A fitter pumps a hydraulic hand tool with this piece, closing it with 271 N at full pressure and lifting it 37°. Take its pivot pin as datum, with the lever shut. A second pin lies 19.5 mm behind and 4 mm below, and drives the pump with 3.5 kN; both pins are 6.95 mm in diameter and go through blocks 12.7 mm thick. The pivot's block reaches 10.4 mm from the pin's centre at its corners, and a gland's top lies 16.3 mm below the pivot. The hand holds a soft grip 115 mm long, whose centre line rises from 43 mm above the pivot at 199 mm behind it to 51 mm at 313 mm. Rain, dirt and -10 to +60 °C are normal. The maker needs 4,000 a year.

The pins need a cheek on each side of the blocks, and the hand needs a stiff bar; a pressed channel is both. At 4,000 a year a laser-cut blank and one set of press tools pay, where progressive tools wouldn't. The sheet is S355, 2.28 mm thick, and powder coated.

The channel is 13.2 mm wide inside, so the blocks have 0.25 mm on each side. Its back stays 13.7 mm from the pivot's centre and clears the block's corners. Round lobes of 8.6 mm radius surround the 7 mm holes; the lower one ends 3.7 mm above the gland. The holes are reamed after forming, so that they line up.

Behind the pins the channel climbs in a gentle crank to the grip's height and runs on 20.5 mm deep. The section at the start of the crank, about 19 mm deep, carries 271 N x 178 mm = 48 N·m, which gives about 150 MPa.

The part in CadQuery (millimetres):

```python
"""Lever, with the pivot at the origin and the grip along x; when shut it stands turned up from this by LEVER_TILT degrees."""

import math

import cadquery as cq

POST_Z, PUMP_Z = 54.5, 74
PIVOT_Y = 48.8
DRIVE_Y = 44.8
SHEET = 2.28
LEVER_GAP = 13.2
LEVER_BEND = 4.5
LEVER_TILT = 4
LEVER_HOLE = 7
LOBE_R = 8.6
LEVER_W, LEVER_END = LEVER_GAP + 2 * SHEET, 311
LEVER_BACK = [(-LOBE_R, 16), (81, 16, 70), (162, 40, 80), (LEVER_END, 40)]  # from the pivot
LEVER_EDGE = [(LEVER_END, 19.5), (160, 19.5, 90), (78, -3.3, 90), (20, -7.5), (0, -7.5)]
LEVER_DRIVE = (
    cq.Location((0, 0, 0), (0, 0, 1), -LEVER_TILT)
    * cq.Location((PUMP_Z - POST_Z, DRIVE_Y - PIVOT_Y, 0))
).toTuple()[0][:2]


def round_corners(plate, corners):
    """Round the upright edges nearest to each (x, y, corner radius)."""
    for x, y, radius in corners:
        plate = plate.edges(cq.selectors.NearestToPointSelector((x, y, 0))).fillet(radius)
    return plate


def lever_form(inset):
    """The channel's outside (inset 0) or inside (one sheet), run on past its ends and edges."""
    (_, y0), (x1, y1, r1), (x2, y2, r2), (_, y3) = LEVER_BACK
    shift = inset * math.tan(math.atan2(y2 - y1, x2 - x1) / 2)
    low = (x1 + shift, y1 - inset)
    high = (x2 + shift, y2 - inset)
    width = LEVER_W - 2 * inset
    form = (
        cq.Workplane("XY", origin=(0, 0, -width / 2))
        .polyline([
            (-40, y0 - inset), low, high, (LEVER_END + 30, y3 - inset),
            (LEVER_END + 30, -40), (-40, -40),
        ])
        .close()
        .extrude(width)
    )
    form = round_corners(form, [(*low, r1 + inset), (*high, r2 - inset)])
    back = form.edges().filter(lambda e: abs(e.Center().z) > 1 and e.BoundingBox().ymin > 0)
    return back.fillet(LEVER_BEND + SHEET - inset)


# side view, with the pivot lobe in its outline
base = cq.Workplane("XY", origin=(0, 0, -LEVER_W))
edge_y = LEVER_EDGE[-1][1]
side = base.moveTo(-LOBE_R, 0).lineTo(-LOBE_R, 50).lineTo(LEVER_END, 50)
for point in LEVER_EDGE[:-1]:
    side = side.lineTo(*point[:2])
side = (
    side.lineTo(math.sqrt(LOBE_R**2 - edge_y**2), edge_y)
    .threePointArc((0, -LOBE_R), (-LOBE_R, 0))
    .close()
    .extrude(2 * LEVER_W)
)
side = round_corners(side, [p for p in LEVER_EDGE if len(p) == 3])

# drive lobe
side = side.union(base.moveTo(*LEVER_DRIVE).circle(LOBE_R).extrude(2 * LEVER_W))
side = round_corners(side, [
    (LEVER_DRIVE[0] + LOBE_R, edge_y, 14),
    (LEVER_DRIVE[0] - LOBE_R, edge_y, 4),
    (5, edge_y, 4),
])

holes = base.pushPoints([(0, 0), LEVER_DRIVE]).circle(LEVER_HOLE / 2).extrude(2 * LEVER_W)

result = side.intersect(lever_form(0)).cut(lever_form(SHEET)).cut(holes)
```
